The rear end of a 40 mm square servo motor needs a part that carries the shaft's rear bearing and the encoder. 20,000 a year.

Positions from the housing's rear face, rearward positive; +y is the cable side:
- Housing bore 37 H7. M3 x 50 tie screws at 135° and 315° on a 46 mm circle, heads at 6.5 mm. Mounting screws must pass outside the 45° and 225° corners.
- Bearing 6 x 15 x 5 from 1.5 to 6.5 mm, free to slide, with a 0.9 mm spring behind it. Loads: 7 N across, up to 30 N along.
- Encoder: seats at 9.5 mm, centred by a collar of 10.94 mm, with M2 screws at x = ±13.6.
- Cover: seats at 6.5 mm, bore 34 mm, sealed by a 32 x 1 O-ring. M1.6 screws at (±18.3, ±10.6), 2 mm dowel at (-9.3, 17.9).
- Earth screw M2.5 from the motor side at (0, -13.2).
- Four power wires come in at +y through a window in the housing's wall, open to its rear face. They lie side by side in a flat sleeve, 6.3 mm wide and 2.1 mm thick, centred at -1.1 mm.

Bearing, encoder and cover must share one axis, so all their seats are turned in one casting. A380 suits the ribs and hollow at this volume.

The bearing seat is 15 H7, so the outer ring can slide under its spring. Its floor lies at 7.4 mm and leaves 2.1 mm of metal up to the encoder's face. The 11 mm bore through that floor centres the encoder.

A platform 3 mm high and 0.03 mm under the cover's bore carries the O-ring in a groove of 32.4 mm. That leaves 0.8 mm for a 1 mm cord, a squeeze of 20%.

Round the hub the casting is hollow, which gives the wires room. Three ribs cross the hollow where screws need depth: 5 mm of thread for the encoder's M2 screws and 4.7 mm for the earth screw, which has its own spot face for clean contact. A 7 mm notch in the front spigot lets the power wires pass.

CAD program (OpenSCAD, mm):

```openscad
// Rear shield.

$fn = 96;
EPS = 0.01;
ARC_STEPS = 16;

FRAME = 40;
CORNER_R = 2;
// room for an M4 head and its key
SCALLOP_EDGE = 12;
SCALLOP_ROOT = 13;
SCALLOP_R = 4;
SCALLOP_LIP_R = 1;
BOLT_CIRCLE = 46;
MOUNT_ANGLE = 45;
TIE_HOLE = 3.4;
TIE_ANGLE = 135;
SMALL_THREAD = 2;
LEAD_IN = 0.3;
DRAFT = 1;
CORE_DRAFT = 5;
SPIGOT_L = 1.5;
SPIGOT_PLAY = 0.03;
FRONT_L = 7.5;
REAR_BEARING = [6, 15, 5, 8.9];
REAR_BEARING_Z = 47;
WAVE_H = 0.9;
HOUSING_L = 38;
HOUSING_END = FRONT_L + HOUSING_L;
HOUSING_BORE = 37;
REAR_L = 6.5;
REAR_SEAT_FLOOR = REAR_BEARING_Z + REAR_BEARING[2] + WAVE_H - HOUSING_END;
REAR_HUB_START = 0.5;
REAR_HUB_FACED = 23;
REAR_BORE = 11;
PLATFORM_D = 34;
PLATFORM_H = 3;
RING_GROOVE_D = 32.4;
RING_GROOVE_W = 1.3;
RING_GROOVE_Z = 0.8;
REAR_POCKET = [[9.4, -2, 0], [10.2, 7.3, 1], [14.6, 7.3, 1], [16.9, 4.3, 1], [17.4, -2, 0]];
NOTCH_W = 7;
RIB_W = 6;
RIB_TOP = 4.5;
RIB_ANGLES = [0, 180, 270];
EARTH_THREAD = 2.5;
EARTH_AT = [0, -13.2];
EARTH_SEAT_D = 6.35;
EARTH_SEAT = RIB_TOP + 0.3;
DOWEL_D = 2;
DOWEL_AT = [-9.3, 17.9];
COVER_THREAD = 1.6;
COVER_SCREW_AT = [18.3, 10.6];
READER_SCREW_AT = 13.6;

spigot = (HOUSING_BORE - SPIGOT_PLAY) / 2;
platform = (PLATFORM_D - SPIGOT_PLAY) / 2;
top = REAR_L + PLATFORM_H;
groove = REAR_L + RING_GROOVE_Z;
seat = REAR_BEARING[1] / 2;
floor_z = REAR_SEAT_FLOOR;

function heading(a, b) = atan2(b[1] - a[1], b[0] - a[0]);
function normal(angle) = [sin(angle), -cos(angle)];

// Points through corners [u, v, radius]; inset moves the rounded sides of a counterclockwise outline inward.
function outline(corners, inset = 0) = [
    for (i = [0 : len(corners) - 1])
        let (
            n = len(corners),
            p = corners[i],
            h = heading(corners[(i + n - 1) % n], p),
            turn = (heading(p, corners[(i + 1) % n]) - h + 540) % 360 - 180,
            r = sign(turn) * p[2],
            a = normal(h),
            b = normal(h + turn),
            centre = [p[0], p[1]] - r * (a + b) / (1 + a * b)
        )
        for (k = [0 : r == 0 ? 0 : ARC_STEPS])
            r == 0 ? [p[0], p[1]] : centre + (r - inset) * normal(h + turn * k / ARC_STEPS)
];

// The frame's square, with a scallop at each mounting corner.
function frame_corners() =
    let (
        half = FRAME / 2,
        scallop = [
            [half, SCALLOP_EDGE, SCALLOP_LIP_R],
            [SCALLOP_ROOT, SCALLOP_ROOT, SCALLOP_R],
            [SCALLOP_EDGE, half, SCALLOP_LIP_R]
        ]
    )
    [
        for (quarter = [0 : 3])
            for (c = (45 + 90 * quarter) % 180 == MOUNT_ANGLE ? scallop : [[half, half, CORNER_R]])
                let (x = c[0], y = c[1], p = [[x, y], [-y, x], [-x, -y], [y, -x]][quarter])
                [p[0], p[1], c[2]]
    ];

// A rounded outline raised along z, with sides that lean in by angle.
module drafted(corners, height, angle) {
    low = outline(corners);
    high = outline(corners, height * tan(angle));
    n = len(low);
    polyhedron(
        points = concat(
            [for (p = low) [p[0], p[1], 0]],
            [for (p = high) [p[0], p[1], height]]
        ),
        faces = concat(
            [[for (i = [0 : n - 1]) i]],
            [[for (i = [n - 1 : -1 : 0]) n + i]],
            [for (i = [0 : n - 1]) [i, n + i, n + (i + 1) % n]],
            [for (i = [0 : n - 1]) [i, n + (i + 1) % n, (i + 1) % n]]
        )
    );
}

// The cast hollow round the rear hub, less the three ribs that carry screws.
module rear_pocket() {
    foot = RIB_W / 2 + (top - RIB_TOP) * tan(CORE_DRAFT);
    rib = [[-RIB_W / 2, RIB_TOP, 0.4], [RIB_W / 2, RIB_TOP, 0.4], [foot, top, 0], [-foot, top, 0]];
    difference() {
        rotate_extrude() polygon(outline(REAR_POCKET));
        for (angle = RIB_ANGLES)
            rotate([0, 0, angle])
                rotate([90, 0, 90])
                    linear_extrude(FRAME / 2)
                        polygon(outline(rib));
    }
}

module hole(d) {
    translate([0, 0, -SPIGOT_L - EPS])
        cylinder(d = d, h = SPIGOT_L + top + 2 * EPS);
}

difference() {
    union() {
        drafted(frame_corners(), REAR_L, DRAFT);
        rotate_extrude()
            polygon([
                [0, -SPIGOT_L], [spigot - LEAD_IN, -SPIGOT_L], [spigot, LEAD_IN - SPIGOT_L],
                [spigot, EPS], [0, EPS]
            ]);
        rotate_extrude()
            polygon([
                [0, REAR_L - EPS], [platform, REAR_L - EPS], [platform, groove],
                [RING_GROOVE_D / 2, groove], [RING_GROOVE_D / 2, groove + RING_GROOVE_W],
                [platform, groove + RING_GROOVE_W], [platform, top - LEAD_IN],
                [platform - LEAD_IN, top], [0, top]
            ]);
    }
    rear_pocket();

    // hub end, bearing seat and the bore that centres the encoder
    rotate_extrude()
        polygon([
            [0, -SPIGOT_L - EPS], [REAR_HUB_FACED / 2, -SPIGOT_L - EPS],
            [REAR_HUB_FACED / 2, REAR_HUB_START], [seat + LEAD_IN, REAR_HUB_START],
            [seat, REAR_HUB_START + LEAD_IN], [seat, floor_z], [REAR_BORE / 2, floor_z],
            [REAR_BORE / 2, top - LEAD_IN], [REAR_BORE / 2 + LEAD_IN, top],
            [REAR_BORE / 2 + LEAD_IN, top + EPS], [0, top + EPS]
        ]);

    // the power cores pass the spigot here
    translate([-NOTCH_W / 2, spigot - 2, -SPIGOT_L - EPS])
        cube([NOTCH_W, 4, SPIGOT_L + EPS]);

    for (a = [0, 180])
        rotate([0, 0, TIE_ANGLE + a])
            translate([BOLT_CIRCLE / 2, 0, 0])
                hole(TIE_HOLE);

    for (side = [1, -1])
        translate([side * READER_SCREW_AT, 0, 0])
            hole(SMALL_THREAD);

    translate([EARTH_AT[0], EARTH_AT[1], 0]) {
        translate([0, 0, EARTH_SEAT - 1])
            cylinder(d = EARTH_SEAT_D, h = 1);
        hole(EARTH_THREAD);
    }

    translate([DOWEL_AT[0], DOWEL_AT[1], 0])
        hole(DOWEL_D);

    for (i = [1, -1], j = [1, -1])
        translate([i * COVER_SCREW_AT[0], j * COVER_SCREW_AT[1], 0])
            hole(COVER_THREAD);
}
```
